Background: wire and insulation get into a tracked robot's running gear from the body side. A guard must close the inside of each track loop, 600 a year.

Positions count from midway between the axles, positive toward the drive wheel:
- Axles at +106.3 and -106.3 mm. A hub 25 mm across passes through at each; the one at -106.3 can be shifted 5 mm either way.
- Two M3 posts on the axle line, at -41.5 and +48.5. The wheels' inner faces lie 3.8 mm beyond the posts' ends.
- A skid bolts against the outer face, with M3 screws at the posts and 28 mm above and below each.
- The track's inner ribs run 44.5 mm from the axle line and round both wheels. They sink up to 1 mm under load, and a short track draws the free end inward by 1.8 mm.
- It must stand knocks from stones and damp.

A flat guard needs no more than sheet. ABS takes knocks without staying bent and doesn't rust. A laser would melt its edges and give off hydrogen cyanide, so it is cut on a router, which needs no mould or die either. At 3 mm it leaves 0.8 mm to the wheels.

The outline follows the track loop: 85 mm high with round ends, so its edges stay 2 mm from the ribs as moulded and about 1 mm at full pull. The end at the movable wheel is set back 2 mm more, because a short track pulls that end in.

Both windows are 38 mm. That is the 25 mm hub, 10 mm of adjustment and 1.5 mm to spare on each side; the drive end doesn't need the adjustment, but takes the same hole. Six 3.4 mm holes take the screws that clamp plate and skid together. The outline has no left or right hand, since the sheet can be turned over.

CAD program (CadQuery, mm):

```python
"""Inner plate."""

import math
import cadquery as cq

clear_m3 = 3.4
band_t = 2.5
inner_r = 46.5
teeth, links = 12, 29
guide_h = 2
pitch_r = inner_r + band_t / 2
pitch = 2 * math.pi * pitch_r / teeth
axle_y = (links - teeth) * pitch / 4
take_up = 5  # the idler's travel each way: inward to roll the track on, outward to tension it
hub_flange_d = 25
guard_gap = 2  # the edges keep clear of the moulded guide ribs, which sink toward them under load
guard_short = 2  # the idler's end stands back further, since a short track draws the idler inward
guard_t = 3
guard_r = inner_r - guide_h - guard_gap
guard_columns, guard_screw_dz = (-41.5, 48.5), 28  # counted toward the drive wheel
inner_window_d = hub_flange_d + 2 * take_up + 3
guard_screws = [(y, k * guard_screw_dz) for y in guard_columns for k in (-1, 0, 1)]


def debris_plate(window):
    return (
        cq.Workplane("XY")
        .pushPoints([(guard_short / 2, 0)])
        .slot2D(2 * axle_y - guard_short + 2 * guard_r, 2 * guard_r)
        .pushPoints([(-axle_y, 0), (axle_y, 0)])
        .circle(window / 2)
        .pushPoints(guard_screws)
        .circle(clear_m3 / 2)
        .extrude(guard_t)
    )


def make_inner_plate():
    """Keeps wire and insulation out of the track from the tub's side"""
    return debris_plate(inner_window_d)


result = make_inner_plate()
```
